Please design the plate that carries the travel gear motor of a small rail cart. Take the gearhead's axis as datum, x horizontal. The frame's cross member presents an upright face at x = 177.5 mm, with two M6 clearance holes 26 and 50 mm below the axis, on the plate's middle plane. The driven axle lies at x = -255 mm, 93 mm lower, so the chain slopes at 20°. The gearhead has a 40 mm pilot and four M6 threads on a 70 mm circle, and the motor weighs 3.7 kg. It must shift 3 mm each way along the chain line to tension the chain. The chain pulls with up to 655 N, 29 mm to one side of the plate's middle. A chain guard's lip lies on a face 48 mm above the chain line and parallel to it, with M4 screws 12 and 40 mm from the axis towards the axle. Twenty a year, used outdoors.

The chain pulls hardest on the foot when its upper run is tight, 119 mm from the foot's middle. This pull and the motor's weight turn the plate about its foot with about 85 N m, and the sideways offset adds 18 N m. A foot 44 mm high and 12 mm thick sees roughly 22 + 17 = 39 MPa, which suits 6061-T6. Thinner plate would also leave little metal round the M6 threads in its edge.

I laser-cut the outline and mill the slots that locate the gearhead. The foot's end face is milled square too, as a laser-cut edge that leans 0.2 mm over its 12 mm would set the sprocket 3 mm out of line. The pilot's slot is 40.4 mm wide, and the four screw slots are 6.6 mm wide. All are stretched 6 mm along the 20° chain line, so the motor slides straight away from the axle and the sprockets stay in line.

The nose is turned to the same 20°. Its upper edge is therefore the guard's seat, with two M4 threads, and no bracket is needed. The foot has two M6 threads 17 mm deep, which take the screws end-on through the cross member.

The model, in CadQuery:

```python
"""Motor plate."""

import math
import cadquery as cq

BEAM_Z = 145
BEAM_ROWS = (-12, 12)  # screws above and below the cross member's middle
MEMBER_T, MEMBER_X = 15, (-590, -440, 10, 500, 880)  # cross members
AXLE_X = 1030
AXLE_Z = 90
TRAVEL_X = -775
TRAVEL_Z = 183
MOTOR_PLATE_T = 12
MOTOR_PLATE_R = 48
TRAVEL_SLOPE = math.degrees(math.atan2(TRAVEL_Z - AXLE_Z, TRAVEL_X + AXLE_X))
GUARD_SCREWS = (-40, -12)
MOTOR_SLIDE = 6
PITCH = {3: 0.5, 4: 0.7, 5: 0.8, 6: 1, 8: 1.25, 10: 1.5, 12: 1.75, 16: 2}
TAP_DRILL = {3: 2.5, 4: 3.3, 5: 4.2, 6: 5, 8: 6.8, 10: 8.5, 12: 10.2}
CLEAR = {3: 3.4, 4: 4.5, 5: 5.5, 6: 6.6, 8: 9, 12: 12.5}


def polar(radius, angle):
    return radius * math.cos(math.radians(angle)), radius * math.sin(math.radians(angle))


def sloped(x, y):
    """A point turned by the slope of the travel chain."""
    c, s = polar(1, TRAVEL_SLOPE)
    return x * c - y * s, x * s + y * c


def tap(plane, points, d, depth):
    """Blind threads, with the tap drill three pitches deeper."""
    core, deep = TAP_DRILL[d], depth + 3 * PITCH[d]
    thread = (
        cq.Workplane("XZ")
        .polyline([
            (0, 0), (d / 2, 0), (d / 2, -depth),
            (core / 2, -depth), (core / 2, -deep), (0, -deep - 0.3 * core),
        ])
        .close()
        .revolve(360, (0, 0, 0), (0, 1, 0))
        .val()
    )
    return cq.Workplane(plane).pushPoints(points).eachpoint(lambda loc: thread.moved(loc), True)


GEARHEAD_HOLES = [polar(70 / 2, 45 + TRAVEL_SLOPE + k * 90) for k in range(4)]

foot, r = MEMBER_X[0] - MEMBER_T / 2 - TRAVEL_X, MOTOR_PLATE_R
low, high = BEAM_Z - TRAVEL_Z - 22, BEAM_Z - TRAVEL_Z + 22
nose = [sloped(x, y) for x, y in ((30, r), (-r, r), (-r, -r + 5))]
points = [(foot, low), (foot, high), (75, high), (50, 25), *nose]
outline = cq.Sketch().polygon([*points, points[0]]).vertices().fillet(3)

foot_face = cq.Plane(origin=(foot, BEAM_Z - TRAVEL_Z, 0), xDir=(0, 1, 0), normal=(1, 0, 0))
guard_face = cq.Plane(origin=(*sloped(0, r), 0), xDir=(*sloped(1, 0), 0), normal=(*sloped(0, 1), 0))

plate = (
    cq.Workplane("XY")
    .placeSketch(outline)
    .extrude(MOTOR_PLATE_T / 2, both=True)
)
motor_slot = (
    cq.Workplane("XY")
    .slot2D(MOTOR_SLIDE + 40.4, 40.4, TRAVEL_SLOPE)
    .extrude(MOTOR_PLATE_T, both=True)
)
# The gear motor slides in them to tension the chain.
gearhead_slots = (
    cq.Workplane("XY")
    .pushPoints(GEARHEAD_HOLES)
    .slot2D(MOTOR_SLIDE + CLEAR[6], CLEAR[6], TRAVEL_SLOPE)
    .extrude(MOTOR_PLATE_T, both=True)
)
plate = (
    plate.cut(motor_slot)
    .cut(gearhead_slots)
    .cut(tap(foot_face, [(row, 0) for row in BEAM_ROWS], 6, 17))
    .cut(tap(guard_face, [(x, 0) for x in GUARD_SCREWS], 4, 9))
)

result = plate
```
